A worm gearmotor lifts a vehicle's drive through this crank. Lengths run along the motor's axis from its flange, z = 0.

- Motor shaft: 14 mm, to z = 38, with a 5 mm key from z = 10 to 35. It should carry torque only: up to 38 Nm, the motor's peak, if the lift jams.
- Bearing: 25 × 47 × 16, double-row, from z = 8 to 24 in a housing that ends at z = 24.
- Cam follower: 19 mm roller on an M8 stud, 20 mm long, its last 10 mm threaded. Throw 17.5 mm. The roller must begin beyond z = 45.
- A gear's edge passes at z = 42.
- Two inductive switches face the axis from left and right at z = 35.5, 34 mm out. Each must see steel 1 mm away at one dead centre (follower up or down), and nothing otherwise.

The follower carries 1,070 N. Room: 34 mm radius from z = 24 to 42, but only 29.2 mm up to z = 30, where the heads of the motor's four screws stand on the housing. Make 300 a year.

Journal and crank disc are one C45 turning, so the follower's load goes through the bearing and not into the motor's shaft. The 25 mm journal and 14 mm bore are cut in one chucking. A shoulder and a circlip hold the bearing.

Lifting takes at most 1,070 × 0.0175 = 18.7 Nm. On the key that is 2,670 N over 40 mm², or 67 MPa. In a jam the motor's 38 Nm make it 5,430 N, or 136 MPa, still under half of C45's yield strength of about 305 MPa.

The 56 mm disc runs from z = 25 to 41: it clears the housing by 1 mm, the motor's screw heads by 1.2 mm and the gear by 1 mm. Its 16 mm and a 4 mm washer match the stud's 20 mm, and the washer carries the follower past z = 45. The stud's plain part sits in an 8.02 mm bore.

An M5 hole in the rim, 90° from the follower, takes a screw whose 5 mm head passes each switch at 1 mm. The bare rim stays 6 mm away. The head is 8.5 mm wide and begins at z = 31.2, so it passes in front of the motor's screw heads.

CAD program (FreeCAD, mm):

```python
"""Lift crank."""

import FreeCAD as App
import Part
from FreeCAD import Vector
from math import radians, tan

PITCH = {3: 0.5, 4: 0.7, 5: 0.8, 6: 1.0, 8: 1.25, 10: 1.5}
CRANK_T = 20
FOLLOWER_THREAD = 10
FOLLOWER_SEAT = (8.02, CRANK_T - FOLLOWER_THREAD + 0.3)  # for the plain part of the stud: diameter, depth from the follower's shoulder
DROOP = 10
LIFT = 25
LIFT_THROW = (DROOP + LIFT) / 2
LIFT_FACE = 92
HOUSING_T = 24
JOURNAL_D = 25
LIFT_RACE = (HOUSING_T - 16, HOUSING_T)
LIFT_BORE = 14
LIFT_KEY = 5
LIFT_KEYWAY = 9.3
WEB_D, WEB, FOLLOWER_WASHER = 56, (HOUSING_T + 1, HOUSING_T + 17), 4  # the washer carries the follower past z = 45
LIFT_GROOVE = (23.9, LIFT_RACE[0] - 1.3, 1.3)  # DIN 471 groove: diameter, start, width
LIFT_CRANK_PROFILE = [(LIFT_BORE / 2, 4, 0.5), (JOURNAL_D / 2, 4, 0.5), (JOURNAL_D / 2, HOUSING_T), (15, HOUSING_T), (15, WEB[0]),
                      (WEB_D / 2, WEB[0], 0.5), (WEB_D / 2, WEB[1], 0.5), (LIFT_BORE / 2, WEB[1], 0.5)]
TARGET_Y = 56.5
AHEAD = Vector(0, -1, 0)


def facing(point, way):
    return App.Placement(point, App.Rotation(Vector(0, 0, 1), way))


def outline(*corners):
    """A closed outline in the XZ plane. A third number chamfers that corner."""
    spots = [Vector(corner[0], 0, corner[1]) for corner in corners]
    points = []
    for i, corner in enumerate(corners):
        spot = spots[i]
        if len(corner) > 2:
            for neighbour in (spots[i - 1], spots[(i + 1) % len(spots)]):
                points.append(spot + (neighbour - spot).normalize() * corner[2])
        else:
            points.append(spot)
    return Part.Face(Part.makePolygon(points + points[:1]))


def turned(profile):
    return outline(*profile).revolve(Vector(0, 0, 0), Vector(0, 0, 1), 360)


def groove(diameter, start, width):
    return turned([(diameter / 2, start), (100, start), (100, start + width), (diameter / 2, start + width)])


def tapped(thread, depth, place):
    """Blind tapped hole, drilled three pitches past the thread."""
    core, floor = (thread - PITCH[thread]) / 2, -depth - 3 * PITCH[thread]
    hole = turned([(0, 1), (thread / 2, 1), (thread / 2, -depth), (core, -depth), (core, floor), (0, floor - core * tan(radians(31)))])
    return hole.transformed(place.toMatrix())


CRANK_TARGET = facing(Vector(0, -WEB_D / 2, LIFT_FACE - TARGET_Y), AHEAD)

crank = turned(LIFT_CRANK_PROFILE)
crank = crank.cut(groove(*LIFT_GROOVE))
crank = crank.cut(Part.makeBox(LIFT_KEY, LIFT_KEYWAY, WEB[1], Vector(-LIFT_KEY / 2, 0, 0)))
crank = crank.cut(Part.makeCylinder(8 / 2, WEB[1] - HOUSING_T, Vector(LIFT_THROW, 0, HOUSING_T)))
seat = WEB[1] + FOLLOWER_WASHER - FOLLOWER_SEAT[1]
crank = crank.cut(Part.makeCylinder(FOLLOWER_SEAT[0] / 2, WEB[1] - seat, Vector(LIFT_THROW, 0, seat)))
crank = crank.cut(tapped(5, 9, CRANK_TARGET))

result = crank
Part.show(result)
```
